- Two plates, one on each side, clamp a pair of steel balls to form the friction joint of a small mirror.
- Datum: the midpoint between the balls. Their centres lie 6.5 mm to either side; both are 5.5 mm across and run dry.
- One ball has a 3 mm shank. The other's is 2.8 mm at the neck and 3.6 mm at 6 mm from its centre. The shanks point away from each other and swing up to 125° and 135° each way in the plane of the plates.
- Pointing straight out, each must also tilt at least 8° across that plane.
- An M2.5 screw at the datum draws the plates together. Its head is 5 mm across; the nut is 5 mm across flats.
- Each ball should slip at 60 to 80 N mm, and keep doing so as it wears.
- Abuse: up to 550 N mm at a ball, across the plates.
- 400,000 a year.

The plate must clamp the balls and spring back from abuse, so it is C45 strip, 1.2 mm thick, spring tempered after forming. It is pierced, blanked and dimpled, then tumbled, nickel plated and baked. Being symmetrical, one part serves both sides.

Each ball bears on the rounded rim of a dimple, not on its floor, and sinks 0.55 mm. That leaves a 4.4 mm gap, in which a 3 mm shank tilts 10°. Contact is on a 1.43 mm radius. With 90 N in the screw and a friction of 0.45, slip comes at 2 × 53 × 0.45 × 1.43 = 68 N mm.

The plates alone would not keep it there as the balls wear. 90 N bends each by only 90 × 13³ / (48 × 206,000 × 1.22) = 0.016 mm, so 0.005 mm of wear at every seat would bring slip down to about 47 N mm. A thinner plate would give more, but fail in abuse. So the designer of the screw and nut is asked for two disc springs of hardened spring steel, one under the head and one under the nut. Each is 7 mm across and 0.3 mm thick, with a 2.7 mm hole and 0.2 mm of cone, and lies on the flat between the domes. A 12 mm screw still reaches through the nut.

By the usual formula for disc springs, 90 N presses each down by 0.124 mm and 79 N by 0.106 mm. With 0.002 mm from the plate itself, every seat can wear by 0.018 + 0.002 = 0.02 mm before slip falls from 68 to 60 N mm. The screw must then be tightened again, by about 32° for that much wear, and the nylon ring in its nut holds it there. The mirror's instructions must say so.

The outline is 20.5 × 8.5 mm with round ends, and the hole is 2.7 mm. In abuse a shank presses on the plate's end with about 135 N. Over 10.25 mm and 1.39 mm³ beside the hole, that is up to 1,000 MPa. That relies fully on the temper, and samples must prove it. Such a push also flattens the disc springs, which parts the plates by up to 0.15 mm at the screw and 0.3 mm at the ball. Sunk 0.55 mm into each plate, the ball stays held.

CAD program (CadQuery, mm):

```python
"""Clamp plate. Inner face on z = 0. Each ball bears on the rounded rim of a dimple, which stands out as a dome."""

from math import atan, cos, sin, sqrt
import cadquery as cq

BALL_D, SEAT_DEPTH, SEAT_R = 5.5, 0.55, 1
BALL_PITCH = 13
PLATE_L, PLATE_W, PLATE_T, PLATE_EDGE = 20.5, 8.5, 1.2, 0.3
DOME_D, DOME_H = 4.4, 0.9  # leaves 8.6 mm between the domes, for a 7 mm disc spring round the screw
PLATE_GAP = BALL_D - 2 * SEAT_DEPTH
SEAT_D = sqrt((BALL_D + 2 * SEAT_R) ** 2 - (PLATE_GAP + 2 * SEAT_R) ** 2)
SCREW_HOLE = 2.7


def domes(d, rim_r=0):
    """Two spherical caps on z = 0, one over each ball; rim_r blends them into the flat."""
    slope = 2 * atan(2 * DOME_H / d)  # of the cap at its rim
    rim = (d / 2 - rim_r * sin(slope), rim_r * (1 - cos(slope)))
    cap_r = rim[0] / sin(slope)
    middle = (cap_r * sin(slope / 2), DOME_H - cap_r * (1 - cos(slope / 2)))

    profile = cq.Workplane("XZ").lineTo(0, DOME_H).threePointArc(middle, rim)
    if rim_r:
        profile = profile.tangentArcPoint((d / 2, 0), relative=False)
    cap = profile.close().revolve(360, (0, 0, 0), (0, 1, 0))
    return cap.translate((-BALL_PITCH / 2, 0, 0)).union(cap.translate((BALL_PITCH / 2, 0, 0)))


plate = (
    cq.Workplane("XY")
    .slot2D(PLATE_L, PLATE_W)
    .extrude(PLATE_T)
    .faces(">Z")
    .edges()
    .fillet(PLATE_EDGE)
    .union(domes(DOME_D).translate((0, 0, PLATE_T)))
    .cut(domes(SEAT_D, SEAT_R))
    .cut(cq.Workplane("XY").circle(SCREW_HOLE / 2).extrude(PLATE_T))
)

result = plate
```
